The frame of a glass lifter turns by hand and is locked by a sprung pin that drops into holes of an index plate. Distances run from the index plate's far face toward the operator.
- Index plate: hardened, 0 to 10 mm, holes of 15 mm. A softer plate with 16 mm holes follows, to 16 mm.
- Guide: a 14 mm bore from 20 to 101 mm, with a 0.5 mm chamfer at its mouth. Its end wall has an 8.5 mm hole and ends at 108 mm.
- Spring: 13.2 mm outside and 10.8 mm inside, 51 mm long when locked. It pushes from the guide's end wall.
- T-handle: M8 insert, 16 mm deep. It rests on the guide's end when locked.
- Pulled, the pin must clear both plates and stop there.
- Side force: 2.4 kN from the index plate.
- Used many times a day, outdoors; 200 a year.

This pin is bent, rubbed and knocked, so I turn it from 42CrMo4, harden its nose by induction and grind it.

The nose is 13.92 mm in diameter, 0.08 mm under the guide's bore. Its tip stands 1 mm inside the index plate's far face, and a 2 mm long bevel leads it into the hole. That leaves 7 mm of full diameter in the hard plate. The side force acts 14 mm from the guide's mouth: 2,400 × 14 / 265 mm³ = 127 MPa.

Behind the 49 mm nose a 10 mm stem runs inside the spring, and the spring sits on the shoulder between them. The stem then steps down to 8 mm, which passes the guide's end wall. That second shoulder meets the wall after 18 mm of travel, when the tip is 3 mm clear of the softer plate.

The M8 end stands 14 mm out of the guide, so the handle's 16 mm insert seats on the guide before it bottoms on the pin. Nothing then jams the handle on its thread, so it goes on with medium thread locker: it alone keeps the spring from pushing the pin on through the plates.

The part in CadQuery (millimetres):

```python
"""Lock plunger. z runs toward the operator, and the index plate's far face lies at z = 92."""

import cadquery as cq

GUIDE_FLOOR = 193
GUIDE_BORE = 14
PLUNGER_D, PLUNGER_TIP, PLUNGER_SHOULDER, PLUNGER_END, PLUNGER_TRAVEL = GUIDE_BORE - 0.08, 93, 142, 214, 18

r, stop = PLUNGER_D / 2, GUIDE_FLOOR - PLUNGER_TRAVEL
plunger = (
    cq.Workplane("XZ")
    .moveTo(0, PLUNGER_TIP)
    .lineTo(r - 1, PLUNGER_TIP)
    .lineTo(r, PLUNGER_TIP + 2)
    .lineTo(r, PLUNGER_SHOULDER)
    .lineTo(5 + 0.5, PLUNGER_SHOULDER)
    .tangentArcPoint((5, PLUNGER_SHOULDER + 0.5), relative=False)
    .lineTo(5, stop)
    .lineTo(4, stop)
    .lineTo(4, PLUNGER_END - 0.8)  # M8 at the end
    .lineTo(3.2, PLUNGER_END)
    .lineTo(0, PLUNGER_END)
    .close()
    .revolve(360, (0, 0), (0, 1))
)

result = plunger
```
